- Closes the cable room in the side of a robot's wrist fork against dust and washing spray.
- One person takes it off to unplug a motor.
- Datum: wrist axis on the joint plane; x toward the tool, y across.
- The fork's face is the outline round two circles: radius 166 at x = 0 and 112 at x = −485. A 1 mm rubber gasket lies on it.
- M8 threads in the face, at (x, y): (−574, 0), (−490, ±88), (−345, ±104), (−200, ±120), (−56, ±136), (78, ±119), (142, 0).
- Plugs and cables inside stand up to 6 mm above the joint plane.
- No working load, but tools and parts knock against it.
- Quantity: 150 a year.

A flat plate would press on the cables, so the cover is a shallow dish. Its pocket is 9 mm deep, which leaves 3 mm over the highest cable, under a skin 8 mm thick.

It is sand-cast in aluminium A356, as 150 a year pay for a simple pattern but not for a metal die. At about 5 kg, one person can hold it while the screws go in; in iron it would be more than twice that.

The edge lies 6 mm inside the fork's outline. Its rim is 28 mm wide and takes the gasket and twelve M8 screws, whose heads are sunk 8 mm out of harm's way. Only the joint face and the counterbores are milled. The sides lean by 3°, and the outer edge is rounded by 9 mm. Two bosses on the outside have threaded M12 × 1.5 holes for plugs, each with a small M6 hole beside it.

CAD program (build123d, mm):

```python
"""Right cover."""

import math
from typing import NamedTuple
from build123d import *

STOCK = 3
METRIC = {3: (0.5, 3.4, 5.5, 6.5, 2.5), 4: (0.7, 4.5, 7, 8, 3), 5: (0.8, 5.5, 8.5, 10, 4), 6: (1, 6.6, 10, 11, 5), 8: (1.25, 9, 13, 15, 6),
          10: (1.5, 11, 16, 18, 8), 12: (1.75, 13.5, 18, 20, 10), 14: (2, 15.5, 21, 24, 12), 16: (2, 17.5, 24, 26, 14), 20: (2.5, 22, 30, 33, 17)}
PORT, PORT_PITCH = 12, 1.5  # the thread of the two plugs


def polar(radius, angle):
    return radius * math.cos(math.radians(angle)), radius * math.sin(math.radians(angle))


def both_sides(points):
    return [*points, *((a, -b, *radius) for a, b, *radius in reversed(points) if b)]


RIGHT_NOSE, RIGHT_R, LEFT_NOSE, LEFT_R = (-485, 112), 166, (-534, 146), 178
COVER_T = 17
RIGHT_COVER_SCREWS = both_sides([(-574, 0), (-490, 88), (-345, 104), (-200, 120), (-56, 136), (78, 119), (142, 0)])
LEFT_COVER_SCREWS = both_sides([(-663, 0), (-595, 114), (-450, 135), (-300, 144), (-150, 153), (0, 162), (140, 82)])
COVER_PLUGS, COVER_BOSS = [(-167, -82), (-167, 82)], (30, 20)  # each plug's boss runs on so far, at this angle toward the middle, to a small hole
WAYS = {"+X": ((1, 0, 0), (0, 1, 0)), "-X": ((-1, 0, 0), (0, 1, 0)), "+Y": ((0, 1, 0), (1, 0, 0)), "-Y": ((0, -1, 0), (1, 0, 0)),
        "+Z": ((0, 0, 1), (1, 0, 0)), "-Z": ((0, 0, -1), (1, 0, 0))}


def facing(way, x=0, y=0, z=0):
    """The plane through x, y, z that looks that way."""
    return Plane((x, y, z), x_dir=WAYS[way][1], z_dir=WAYS[way][0])


def outline(corners):
    """A closed wire through corners (a, b), rounded where they are (a, b, radius)."""
    points, runs = [Vector(*c[:2]) for c in corners], []
    for k, (p, c) in enumerate(zip(points, corners)):
        if len(c) < 3:
            runs.append((p, None, p))
            continue
        back, on = (points[k - 1] - p).normalized(), (points[(k + 1) % len(points)] - p).normalized()
        half = math.radians(back.get_angle(on)) / 2
        leg = c[2] / math.tan(half)
        runs.append((p + back * leg, p + (back + on).normalized() * (c[2] / math.sin(half) - c[2]), p + on * leg))
    edges = []
    for run, following in zip(runs, runs[1:] + runs[:1]):
        edges += [Edge.make_three_point_arc(*run)] if run[1] else []
        edges.append(Edge.make_line(run[2], following[0]))
    return Wire(edges)


def hull(a0, r0, a1, r1):
    """The wire round two circles on the first axis, a0 < a1."""
    turn = math.degrees(math.acos((r0 - r1) / (a1 - a0)))
    p, q = Vector(a0, 0) + Vector(*polar(r0, turn)), Vector(a1, 0) + Vector(*polar(r1, turn))
    low_p, low_q = Vector(p.X, -p.Y), Vector(q.X, -q.Y)
    return Wire([Edge.make_three_point_arc(p, (a0 - r0, 0), low_p), Edge.make_line(low_p, low_q),
                 Edge.make_three_point_arc(low_q, (a1 + r1, 0), q), Edge.make_line(q, p)])


def prism(wire, plane, length, taper=0, edge=0):
    """The wire drawn on the plane and extruded, with draft, and with its far edge rounded."""
    with BuildPart() as part:
        extrude(Face(plane * wire), amount=abs(length), dir=plane.z_dir * math.copysign(1, length), taper=taper)
        if edge:
            fillet(part.faces().sort_by(Axis(plane.origin, plane.z_dir))[-1 if length > 0 else 0].edges(), edge)
    return part.solid()


def spun(corners, plane=Plane.XY):
    """A half section (radius, height) revolved about the plane's normal."""
    return plane * Solid.revolve(Face(Plane.XZ * outline(corners)), 360, Axis.Z)


class Flat(NamedTuple):
    """A face milled down to the plane, inside an outline."""
    name: str
    at: Plane
    edge: Wire
    over: float = STOCK
    hole: float = 0  # a cored hole in its middle

    def solids(self):
        return [prism(self.edge, self.at, self.over + 2)]


class Holes(NamedTuple):
    """Drilled holes; tapped (at the thread's major diameter) to the depth of thread, reamed, or with a counterbore (diameter, depth)."""
    name: str
    at: Plane
    points: list
    d: float
    depth: float
    thread: float = 0
    sink: tuple = ()
    ream: bool = False
    over: float = 0
    fine: float = 0

    @property
    def pitch(self):
        return self.fine or METRIC[self.d][0]

    @property
    def drill(self):
        return round(self.d - self.pitch, 2) if self.thread else round(self.d - 0.3, 1) if self.ream else self.d

    def solids(self):
        r, core, top = self.d / 2, self.drill / 2, self.over + 1
        full = self.thread or self.depth - 0.5 * self.ream
        wall = [(core, -self.depth), (core, -full), (r, -full)] if core < r else [(r, -self.depth)]
        mouth = [(r, -self.sink[1]), (self.sink[0] / 2, -self.sink[1]), (self.sink[0] / 2, top)] if self.sink else [(r, top)]
        hole = spun([(0, top), (0, -self.depth - 0.6 * core), *wall, *mouth])
        return [self.at.location * Pos(p) * hole for p in self.points]


def tapped(name, at, points, size, thread, over=0):
    return Holes(name, at, points, size, thread + 2 * METRIC[size][0], thread, over=over)


def clear(name, at, points, size, depth, sunk=None, over=0):
    return Holes(name, at, points, METRIC[size][1], depth + 1, sink=() if sunk is None else (METRIC[size][3], sunk), over=over)


def ports(name, at, points, depth, thread, over=0):
    return Holes(name, at, points, PORT, depth, thread, over=over, fine=PORT_PITCH)


def machine(features):
    """Takes the features out of the part being built."""
    holes = [solid for feature in features if isinstance(feature, Holes) for solid in feature.solids()]
    for solids in [*(feature.solids() for feature in features if not isinstance(feature, Holes)), holes]:
        if solids:
            add(solids, mode=Mode.SUBTRACT)


def fork_outline(side, inset=0):
    (x, nose), radius = (LEFT_NOSE, LEFT_R) if side > 0 else (RIGHT_NOSE, RIGHT_R)
    return hull(x, nose - inset, 0, radius - inset)


def fork_cover_skin(side):
    with BuildPart() as skin:
        add(prism(fork_outline(side, 6), Plane.XY.offset(-2), COVER_T + 2, 3, 9))
        for x, y in COVER_PLUGS:
            add(prism(Rot(0, 0, -math.copysign(COVER_BOSS[1], y)) * hull(0, 22, COVER_BOSS[0], 13), facing("+Z", x, y, 10), COVER_T - 4, 12, 3))
    return skin.solid()


def fork_cover_room(side):
    return prism(fork_outline(side, 34), Plane.XY.offset(-3), 12, 3, 4)


def fork_cover_cuts(side):
    bosses, (along, inward) = facing("+Z", z=COVER_T + 6), polar(*COVER_BOSS)
    return [Flat("joint face", facing("-Z"), fork_outline(side), 2), clear("screws", facing("+Z", z=COVER_T), LEFT_COVER_SCREWS if side > 0 else RIGHT_COVER_SCREWS, 8, COVER_T, 8),
            ports("grease ports" if side > 0 else "plugged holes", bosses, COVER_PLUGS, 21, 17.5),
            tapped("dress holes", bosses, [(x + along, y - math.copysign(inward, y)) for x, y in COVER_PLUGS], 6, 7)]


with BuildPart() as cover:
    add(fork_cover_skin(-1))
    add(fork_cover_room(-1), mode=Mode.SUBTRACT)
    machine(fork_cover_cuts(-1))

result = cover.part
```
